The arms of a spraying drone fold sideways for transport. This is the inner, fixed half of the hinge; 12,000 are needed a year. Datum: hinge plane x = 0 on the arm's axis, x outward, y sideways, z up.

- Carbon tube, 30 mm outside and 27 inside, ends at x = -14, with a 3.2 mm hole on top at x = -37. A 12 mm bundle of leads passes through.
- The outer half swings 115 degrees on an upright 6 x 35 mm shoulder screw at y = 24, with 1 mm of shims under its head. Its lug has a 7.5 mm radius and fills 18 mm of height with its washers.
- Its tongue lies at y = -32 to -26, 26 mm high and 18 long, with a 10 mm eye at x = -7. Over the last 9 mm toward the tip its outer flank falls away by 2.1 mm.
- A 9.95 mm sprung pin slides along y through that eye. Its spring seats at y = -14; its 10.03 mm bush fills y = -37 to -33.4.
- Bending at the hinge: 32 N m. Chemicals and washing.

Six identical joints a machine justify a die, so the fork is cast in A380, milled where it fits other parts, and painted.

The tube sits 48 mm deep in a 30.1 mm bore. A 1.5 mm slit and two M3 screws close the bore on it, and a third screw stands in the tube's hole. The throat is 23 mm wide and flared, so the leads don't chafe.

The cheeks measure 34 mm over their outsides, which with the 1 mm of shims uses up the 35 mm shoulder. The pocket between them is 11.8 mm deep. At 115 degrees the lug's flank meets the outer edge of its floor, so the fork itself stops the folded arm.

The tongue's slot is 7.9 mm wide, which gives a 6 mm tongue room to swing in, as its outer flank falls away toward the tip. The 10 mm pin bore leaves only 2 mm of metal at the hinge face, so the bush may be pressed only lightly. Pockets above and below thin the block, and the inner ones open into the pin bore and drain it.

The part in CadQuery (millimetres):

```python
"""Hinge fork."""

import math
import cadquery as cq

TUBE_D = 30
CAST_DRAFT = 2
CLEAR_M3 = 3.4
FOLD = 115
PIVOT_Y, LUG_R, FORK_GAP, HINGE_HALF = 24, 7.5, 9, 17
BLOCK_LONG = 16
BLOCK_Y = -37
HINGE_OD = 36
FORK_SOCKET = 62
FORK_SEAT = 14
HINGE_BORE = TUBE_D + 0.1
HINGE_THROAT = 23
THROAT_EDGE = 1.5
PIVOT_D = 6
EAR_Y, EAR_HALF, EAR_WIDE, SLIT, SLIT_LONG = 21.5, 5, 8, 1.5, 20
EAR_SCREWS = (7, 16)  # from the socket's mouth
LOCK_SCREW = 25
LOCK_BOSS_Z = 19
SLIT_SAW, SLIT_ROOT = 40, 12.5
FORK_POCKET_Y, FORK_CORNER = 13.5, 3.2
FORK_POCKET_X = round(LUG_R * math.tan(math.radians(FOLD / 2)), 1)  # its floor stops the folded arm
LATCH_X, LATCH_D, LATCH_FLOOR = -7, 10, -14
SLOT_Y, SLOT_HALF, POCKET_STEP = (-33.4, -25.5), 12, 12.5


def turned(profile):
    """A profile of (x, radius) revolved about the x axis."""
    points = [(x, -r) for x, r in profile]
    return cq.Workplane("XZ").polyline(points).close().revolve(360, (0, 0, 0), (1, 0, 0))


def oblong(x, y, radius):
    """A rectangle between the given pairs of limits, its corners rounded."""
    return (
        cq.Sketch()
        .push([((x[0] + x[1]) / 2, (y[0] + y[1]) / 2)])
        .rect(abs(x[1] - x[0]), abs(y[1] - y[0]))
        .reset()
        .vertices()
        .fillet(radius)
    )


def drafted_both(sketch, half, angle):
    """Extruded to both sides of the parting plane."""
    side = cq.Workplane("XY").placeSketch(sketch).extrude(half, taper=angle)
    return side.union(side.mirror("XY"))


def lug():
    """The lug around the pivot, drafted to both sides of the parting plane."""
    top = PIVOT_Y + LUG_R
    long = BLOCK_LONG - 1
    side = (
        cq.Workplane("XY")
        .center(-long / 2, (10 + top) / 2)
        .rect(long, top - 10)
        .extrude(HINGE_HALF, taper=CAST_DRAFT / 2)
    )
    drafted_top = top - HINGE_HALF * math.tan(math.radians(CAST_DRAFT / 2))
    section = [
        (PIVOT_Y, -HINGE_HALF),
        (drafted_top, -HINGE_HALF),
        (top, 0),
        (drafted_top, HINGE_HALF),
        (PIVOT_Y, HINGE_HALF),
    ]
    corner = cq.Workplane("YZ").polyline(section).close().extrude(-LUG_R)
    nose = (
        cq.Workplane("YZ")
        .polyline(section)
        .close()
        .revolve(270, (PIVOT_Y, 0, 0), (PIVOT_Y, -1, 0))
    )
    return side.union(side.mirror("XY")).union(corner).union(nose)


def lightening(body, x, y, top, floor):
    """A pocket from above and one from below."""
    pocket = (
        cq.Workplane("XY", origin=(0, 0, -top))
        .placeSketch(oblong(x, y, 2))
        .extrude(top - floor, taper=3)
    )
    return body.cut(pocket).cut(pocket.mirror("XY"))


fork = drafted_both(oblong((-BLOCK_LONG, 1), (BLOCK_Y, 16), 2), HINGE_HALF, CAST_DRAFT / 2)
fork = fork.union(lug())
fork = lightening(fork, (-BLOCK_LONG + 3, -3), (SLOT_Y[1] + 1.6, -11), HINGE_HALF, POCKET_STEP)
fork = lightening(fork, (-BLOCK_LONG + 4.6, -3.4), (SLOT_Y[1] + 2, -15.4), POCKET_STEP, 1.5)  # they open into the pin's hole and drain it
fork = lightening(fork, (-BLOCK_LONG + 3.4, -6), (9, PIVOT_Y + LUG_R - 3), HINGE_HALF, FORK_GAP + 3.5)

# The socket, with its clamp ears and the boss of its lock screw
fork = fork.union(turned([
    (2 - BLOCK_LONG, 0),
    (2 - BLOCK_LONG, HINGE_OD / 2),
    (1.5 - FORK_SOCKET, HINGE_OD / 2),
    (-FORK_SOCKET, HINGE_OD / 2 - 1),
    (-FORK_SOCKET, 0),
]))
fork = fork.union(drafted_both(
    oblong(
        (EAR_SCREWS[0] - 4.5 - FORK_SOCKET, EAR_SCREWS[1] + 4.5 - FORK_SOCKET),
        (12, EAR_Y + EAR_WIDE / 2),
        3,
    ),
    EAR_HALF,
    CAST_DRAFT,
))
lock_x = LOCK_SCREW - FORK_SOCKET
boss = cq.Solid.makeCone(8.4 / 2, 7.6 / 2, LOCK_BOSS_Z - 14, cq.Vector(lock_x, 0, 14), cq.Vector(0, 0, 1))
fork = fork.union(cq.Workplane(obj=boss))
fork = fork.cut(turned([
    (-FORK_SEAT - 0.5, 0),
    (-FORK_SEAT - 0.5, (HINGE_THROAT + 1) / 2),
    (1, HINGE_THROAT / 2),
    (1, 0),
]))

# The bore, the flared mouth that the leads slide over, the sawn slit and the screws' holes
fork = fork.cut(turned([
    (-FORK_SEAT, 0),
    (-FORK_SEAT, HINGE_BORE / 2),
    (0.5 - FORK_SOCKET, HINGE_BORE / 2),
    (-FORK_SOCKET, HINGE_BORE / 2 + 0.5),
    (-FORK_SOCKET, 0),
]))
fork = fork.cut(turned([
    (0, 0),
    (0, HINGE_THROAT / 2 + THROAT_EDGE),
    (-THROAT_EDGE - 1, HINGE_THROAT / 2 - 1),
    (-THROAT_EDGE - 1, 0),
]))
fork = fork.cut(
    cq.Workplane("XY", origin=(SLIT_LONG - 20 - FORK_SOCKET, SLIT_ROOT + SLIT_SAW / 2, -SLIT / 2))
    .slot2D(40 + SLIT_SAW, SLIT_SAW)
    .extrude(SLIT)
)
ear_screws = [(s - FORK_SOCKET, EAR_Y) for s in EAR_SCREWS]
fork = fork.cut(cq.Workplane("XY").pushPoints(ear_screws).circle(CLEAR_M3 / 2).extrude(EAR_HALF))
fork = fork.cut(cq.Workplane("XY").pushPoints(ear_screws).circle(3 / 2).extrude(-EAR_HALF))
fork = fork.cut(cq.Workplane("XY", origin=(lock_x, 0, 13)).circle(3 / 2).extrude(LOCK_BOSS_Z - 13))

# The hinge face, the gap for the arm and the tongue's slot
fork = fork.cut(
    cq.Workplane("XY", origin=(0, BLOCK_Y - 1, -20))
    .box(2, PIVOT_Y - LUG_R - BLOCK_Y + 1, 40, centered=False)
)
fork = fork.cut(
    cq.Workplane("YZ", origin=(-FORK_POCKET_X, 0, 0))
    .placeSketch(oblong((FORK_POCKET_Y, 45), (-FORK_GAP, FORK_GAP), FORK_CORNER))
    .extrude(FORK_POCKET_X + 10)
)
fork = fork.cut(
    cq.Workplane("YZ", origin=(-BLOCK_LONG - 1, 0, 0))
    .placeSketch(oblong(SLOT_Y, (-SLOT_HALF - 2.6, SLOT_HALF + 2.6), 2.6))
    .extrude(BLOCK_LONG + 3)
)

# The pivot's and the latch pin's holes
fork = fork.cut(
    cq.Workplane("XY", origin=(0, PIVOT_Y, -HINGE_HALF)).circle(PIVOT_D / 2).extrude(2 * HINGE_HALF)
)
fork = fork.cut(
    cq.Workplane("XZ", origin=(LATCH_X, BLOCK_Y, 0)).circle(LATCH_D / 2).extrude(BLOCK_Y - LATCH_FLOOR)
)

result = fork
```
